- Joins the disc of a vacuum valve to the rod of its air cylinder and guides the disc. 40 a year.
- Datum: the disc's top face. The disc has a central M12 x 1.25 thread, 15 deep.
- The rod's shoulder sits at 78. Below it the rod has an M16 x 1.5 male thread, 20 long.
- A fixed bronze bush, bore 25 and 25 long, has its lower end at 59 when the valve is shut. The stem rises by 55.
- A bellows of 39 bore surrounds it, with air inside.
- Pull 1.7 kN, push 1.9 kN. Up to 100 °C.
- The joint to the disc is tightened before the bellows is closed, and must be held by a spanner.

The bush fixes the body at just under 25, and I turn it to 24.94 for a free sliding fit. Over that the rod's M16 thread fits inside the stem, so the top end is tapped, 23 deep for the rod's 20. The bottom end is a 13 long M12 x 1.25 stud for the disc.

The spanner flats, 22 across, are kept to the lowest 12. With the valve open, 8 of them enter the bush, which still leaves 17 of full round in it. With the valve shut, the stem's top reaches 19 into the bush, and its last 2 taper so that it leads in without catching: 17 again.

The weakest section is the relief beside the stud's shoulder, 10.2 across. At 1.7 kN it sees 21 MPa, so plain 304 is enough, and it won't rust in the damp air that the bellows breathes.

The part in CadQuery (millimetres):

```python
"""Main stem."""

import math
import cadquery as cq

BOTH = (-1, 1)
STEM_H = 78
STEM_FLATS = (22, 12)
STEM_STUD = 13
ROD_THREAD = 23


def core(d, pitch):
    return round(d - pitch, 1)


def run_out(pitch):
    return math.ceil(2 * pitch)


def tap(body, d, depth, pitch):
    """Blind threads, whose core holes run two pitches deeper."""
    return (
        body.faces(">Z").workplane().hole(d, depth)
        .faces(">Z").workplane().hole(core(d, pitch), depth + run_out(pitch))
    )


def spanner_flats(body, across, z0, z1):
    cutters = (
        cq.Workplane("XY", origin=(0, 0, z0))
        .pushPoints([((across / 2 + 3) * s, 0) for s in BOTH])
        .rect(6, 20)
        .extrude(z1 - z0)
    )
    return body.cut(cutters)


def turn(*outline):
    """Revolves an outline of (radius, z) about the z axis."""
    return cq.Workplane("XZ").polyline(outline).close().revolve(360, (0, 0), (0, 1))


def stud(d, pitch, shoulder, tip):
    """The outline of a male thread, from its relief to its chamfered tip."""
    way, under = math.copysign(1, tip - shoulder), round(0.75 * pitch, 1)
    return [
        (d / 2 - under, shoulder),
        (d / 2 - under, shoulder + 2 * way * pitch),
        (d / 2, shoulder + 2 * way * pitch),
        (d / 2, tip - way * under),
        (d / 2 - under, tip),
    ]


flats, high = STEM_FLATS
stem = turn(
    (0, -STEM_STUD),
    *stud(12, 1.25, 0, -STEM_STUD)[::-1],
    (12.47, 0),
    (12.47, STEM_H - 2),
    (11.7, STEM_H),
    (0, STEM_H),
)
stem = tap(stem, 16, ROD_THREAD, 1.5)
stem = spanner_flats(stem, flats, 0, high)

result = stem
```
